- Guides the sprung pin that holds a drone's battery in place; it is bolted on the deck.
- Datum: the pin's axis at the deck's top face; x across, y forward, z up, mm.
- Deck screws, M3: plain ones at (±55, -19), and thumb screws at (±52, 8). The thumb screws' 28 mm wheels hang 8 mm above their seats.
- Pin, when down: 7 mm collar up to z 3, then a 4 mm stem that steps to 3 mm at z 8. It rises 3.5 mm, until the step meets a stop.
- A spring, 6 mm across, sits on the collar and is 8.5 mm long when fitted.
- The knob on the stem rests at z 13.5 when the pin is down.
- The battery pushes the pin along y with 150 N, 7 mm below the deck's top.
- Rain and dirt. 40 a year.

The pin must slide freely yet stand up to a side push, so its guide is milled from solid 6061 and anodised.

A 14 mm turret holds a 7.1 mm bore for the collar, open from below, under a 2 mm roof with a 3.2 mm hole for the stem. The roof's underside, at z 11.5, fits the spring's length and stops the pin's step after 3.5 mm. Its top, at z 13.5, carries the knob.

The push tips the bridge with 150 x 7 = 1.05 N m. The screw rows are 27 mm apart, so this lifts one pair with only 39 N. The feet are 3.5 mm thick. A bar 84 mm wide and 9.5 mm high joins them behind the turret and passes 2 mm below the wheels.

The inner corners are rounded for the cutter. Only the underside and the pin's bore need a second set-up.

The part in CadQuery (millimetres):

```python
"""Latch bridge. The origin is on the pin's axis."""

import math

import cadquery as cq

M3_CLEAR = 3.4
LATCH_Y = -345
LATCH_FEET, LATCH_WHEELS, LATCH_FOOT_T, LATCH_BAR, LATCH_BAR_T = (55, -364), (52, -337), 3.5, (42, -371, -347), 9.5
LATCH_EDGE = [(64, -371), (66, -329), (42, -329), (36, -342), (14, -342), (9, -332)]
TURRET_D = 14
TURRET_H = 13.5
TURRET_BORE = 7.1
TURRET_ROOF = 2
STEM_HOLE = 3.2


def both(points):
    """Points on the starboard side, and their mirror images."""
    return [(side * x, *rest) for x, *rest in points for side in (-1, 1)]


def about_y(half):
    """A closed outline from its starboard half."""
    return [*half, *[(-x, y) for x, y in reversed(half)]]


def latch_foot():
    return (
        cq.Workplane("XY")
        .polyline(about_y([(x, y - LATCH_Y) for x, y in LATCH_EDGE]))
        .close()
        .extrude(LATCH_FOOT_T)
        .edges("|Z")
        .fillet(3.5)
    )


def latch_bar():
    half, rear, front = LATCH_BAR
    rear, front = rear - LATCH_Y, front - LATCH_Y
    # The fillets between the bar's front and the turret
    r = 3.2
    reach = TURRET_D / 2 + r
    fillet_y = front + r
    fillet_x = math.sqrt(reach**2 - fillet_y**2)
    touch_x, touch_y = [c * TURRET_D / 2 / reach for c in (fillet_x, fillet_y)]
    return (
        cq.Workplane("XY")
        .moveTo(half, front)
        .lineTo(fillet_x, front)
        .tangentArcPoint((touch_x, touch_y), relative=False)
        .tangentArcPoint((-touch_x, touch_y), relative=False)
        .tangentArcPoint((-fillet_x, front), relative=False)
        .lineTo(-half, front)
        .lineTo(-half, rear)
        .lineTo(half, rear)
        .close()
        .extrude(LATCH_BAR_T)
        .edges("|Z and (>X or <X)")
        .fillet(3)
    )


turret = cq.Workplane("XY").circle(TURRET_D / 2).extrude(TURRET_H)
bore = cq.Workplane("XY").circle(TURRET_BORE / 2).extrude(TURRET_H - TURRET_ROOF)
stem_hole = cq.Workplane("XY").circle(STEM_HOLE / 2).extrude(TURRET_H)
screw_holes = (
    cq.Workplane("XY")
    .pushPoints([(x, y - LATCH_Y) for x, y in both([LATCH_FEET, LATCH_WHEELS])])
    .circle(M3_CLEAR / 2)
    .extrude(LATCH_FOOT_T)
)

result = (
    latch_foot()
    .union(latch_bar())
    .union(turret)
    .cut(bore)
    .cut(stem_hole)
    .cut(screw_holes)
)
```
